- Turns and carries the work in a tilting dividing head. Positions are in mm from the tilt axis, positive toward the nose.
- Tooling: Morse 4 socket at the nose, Morse 3 at the tail, open for a knock-out rod.
- Bearing 30212, bore 60, at 58 to 80; 32008, bore 40, at -79 to -60. An M40 x 1.5 nut at the tail sets both through a spacer, at -91 to -79, which must not leak oil.
- Worm wheel: bore 52, -15 to 15, 8 mm key, M50 x 1.5 nut behind.
- Clamp ring: bore 58, 15 to 52, floating.
- Index disc and dial: bore 60.04, 80 to 131, 8 mm key.
- Chuck flange: face at 153, short taper 53.975 mm, 1:4; three M10 screws on a 75 mm circle, 17.5 mm deep.
- Chuck recess floor at 172.
- 60 Nm; work weighing 1300 N, centred at 300.
- 400 a year.

All parts behind the nose slide on from the tail. So a 100 mm flange stands at the nose, and the diameters fall toward the tail: 60.02, 57.96, 52.02, 50, 44 and 40 mm. The tail nut clamps dial and disc between flange and front bearing.

The front bearing and wheel have 0.02 mm of interference. The clamp ring has 0.04 mm of play, to run free.

Strength does not set the sizes. At the front bearing the work bends the spindle with 1300 N x 0.232 m = 302 Nm, about 15 MPa in a 60 mm shaft with a 26.5 mm hole. 

It is turned from 42CrMo4 bar, drilled, hardened for the sockets, and ground. The Morse 4 taper runs into a 26.5 mm bore for the tang. A 20.2 mm hole joins it to the tail socket. A groove under the spacer takes an O-ring. The nose ends at 164, 8 mm short of the chuck's recess floor.

The part in OpenSCAD (millimetres):

```openscad
// Spindle.

$fn = 192;
eps = 0.1;

RUN = 0.04;  // running play, taken off the shaft
TIGHT = 0.02;
KEY_DEPTH = 4;  // DIN 6885, depth in shaft for a key 8 wide

// A turned outline [diameter, z] from lengths [diameter, up to z, chamfer]; free corners are chamfered.
function steps(z, lengths, edge = 0.5) = [
    for (i = [0 : len(lengths) - 1])
        let (
            last = len(lengths) - 1,
            d = lengths[i][0],
            start = i == 0 ? z : lengths[i - 1][1],
            end = lengths[i][1],
            most = len(lengths[i]) > 2 ? lengths[i][2] : edge,
            a = i == 0 ? most : max(min(most, (d - lengths[i - 1][0]) / 2), 0),
            b = i == last ? most : max(min(most, (d - lengths[i + 1][0]) / 2), 0)
        )
        each [
            if (a > 0) [d - 2 * a, start],
            [d, start + a],
            [d, end - b],
            if (b > 0) [d - 2 * b, end]
        ]
];

TAIL = -107;
DIAL_FRONT = 131;
SPINDLE_FACE = 153;
SHORT_TAPER = 53.975;
SHORT_SLOPE = 1 / 4;
NOSE_END = SPINDLE_FACE + 11;

// Morse sockets, DIN 228: mouth and slope; each runs out in its standard's bore
MT4 = [31.267, 0.0519];
MT3 = [23.825, 0.0502];
SPINDLE_BORE = 20.2;
TANG_ROOM = [26.5, 122];

JOURNAL = 60 + TIGHT;

// seats of the brake ring and the worm wheel
BRAKE_D = 58;
BRAKE_Z = [15, 52];
WHEEL_SEAT = 52;

TAIL_RING = [37.5, -83.5, 2];  // root diameter, from z, width; seals under the spacer when the spindle stands upright

SPINDLE = concat(
    steps(TAIL, [
        [40, -89, 1],
        [37.6, -86],
        [40, -56],
        [44, -31],
        [50, -16, 1],
        [47.6, -13],
        [WHEEL_SEAT + TIGHT, BRAKE_Z[0]],
        [BRAKE_D - RUN, BRAKE_Z[1]],
        [JOURNAL, DIAL_FRONT, 0.4],
        [100, SPINDLE_FACE, 1]
    ]),
    [
        [SHORT_TAPER, SPINDLE_FACE],
        [SHORT_TAPER - SHORT_SLOPE * (NOSE_END - SPINDLE_FACE), NOSE_END]
    ]
);
REAR_SOCKET = [
    [MT3[0], TAIL],
    [SPINDLE_BORE, TAIL + (MT3[0] - SPINDLE_BORE) / MT3[1]]
];
FRONT_SOCKET = [
    [SPINDLE_BORE, NOSE_END - TANG_ROOM[1]],
    [TANG_ROOM[0], NOSE_END - TANG_ROOM[1]],
    [TANG_ROOM[0], NOSE_END - (MT4[0] - TANG_ROOM[0]) / MT4[1]],
    [MT4[0], NOSE_END]
];

// Parallel keys on the +x side: shaft, width, length, z of the middle
WHEEL_KEY = [WHEEL_SEAT, 8, 25, 1];
DIAL_KEY = [60, 8, 20, 117];

NOSE_SCREW_R = 37.5;
NOSE_TAPS = [10, 25];  // diameter, depth; they run out through the back of the flange

// Revolves outlines [diameter, z] about z, less a square groove.
module turned(outside, inside, groove) {
    points = concat(outside, [for (i = [len(inside) - 1 : -1 : 0]) inside[i]]);
    rotate_extrude()
        difference() {
            polygon([for (p = points) [p[0] / 2, p[1]]]);
            translate([groove[0] / 2, groove[1]])
                square([5, groove[2]]);
        }
}

module key_seat(key) {
    width = key[1];
    translate([key[0] / 2 - KEY_DEPTH, 0, key[3]])
        rotate([0, 90, 0])
            linear_extrude(width)
                hull()
                    for (side = [-1, 1])
                        translate([side * (key[2] - width) / 2, 0])
                            circle(d = width);
}

module nose_taps() {
    for (k = [0 : 2])
        rotate([0, 0, 30 + 120 * k])
            translate([NOSE_SCREW_R, 0, SPINDLE_FACE - NOSE_TAPS[1]])
                cylinder(d = NOSE_TAPS[0], h = NOSE_TAPS[1] + eps);
}

difference() {
    turned(SPINDLE, concat(REAR_SOCKET, FRONT_SOCKET), TAIL_RING);
    key_seat(WHEEL_KEY);
    key_seat(DIAL_KEY);
    nose_taps();
}
```
